A microrobot's actuator sits in a small open cage. This part is the web that joins the cage's two side plates, once at the top and once at the bottom.

Distances run forward from the cage's rear end.
- Side plates: inner faces 2.6 mm apart, 0.2 mm thick, 7.4 mm long. Each has three slots, 1.05 mm long and 0.25 mm high, centred at 1.4, 3.5 and 5.6 mm.
- Rear wall: 0.2 mm thick, meets the inner face at 0 to 0.2 mm.
- Two cross ribs, 0.2 mm thick, stand on the outer face at 2.45 and 4.55 mm.
- A tracking bead with a 0.8 mm flat may be glued to the outer face near 6.9 mm.
- Load: half of the actuator's 0.66 N thrust, along the cage, reversing at 330 Hz.
- Every milligram counts.
- 160 a year.

The load is tiny: 0.33 N over a section of 2.6 × 0.2 mm is 0.6 MPa. Stiffness, weight and easy location decide the part instead. I laser-cut it from 0.2 mm phenolic laminate, which is light and suits the slots.

The body is a plain 7.4 × 2.6 mm rectangle. It fills the gap between the side plates, so it sets their spacing, and it runs the full length to reach the rear wall behind and carry a bead in front.

Three tabs a side, each 1.0 mm long, enter the slots with 0.05 mm of play for glue. Across the tabs the part is 3.0 mm wide, so they end flush with the side plates' outer faces. Corners of 0.06 mm on the tabs help them find the slots under a microscope. The outline is the same on both faces, so one piece serves top and bottom.

CAD program (OpenSCAD, mm):

```openscad
// Deck. The web of the upper or lower I-beam; x runs forward, and the cage's rear end is at x = 5.1.

$fn = 96;

SHEET = 0.2;
TAB_LEAD = 0.06;
CAGE_IN = 5.1;
CAGE_OUT = 12.5;
CAGE_GAP = 2.6;
CAGE_WIDTH = CAGE_GAP + 2 * SHEET;
ARCH_X = 8.6;
DECK_TAB = 1.0;
DECK_PITCH = 2.1;

// A centred rectangle whose ends are tabs, with a lead-in on each corner.
module tabs(width, length) {
    hull() {
        square([width - 2 * TAB_LEAD, length], center = true);
        square([width, length - 2 * TAB_LEAD], center = true);
    }
}

module deck() {
    linear_extrude(height = SHEET) {
        translate([CAGE_IN, -CAGE_GAP / 2])
            square([CAGE_OUT - CAGE_IN, CAGE_GAP]);
        for (i = [-1 : 1])
            translate([ARCH_X + i * DECK_PITCH, 0])
                tabs(DECK_TAB, CAGE_WIDTH);
    }
}

deck();
```
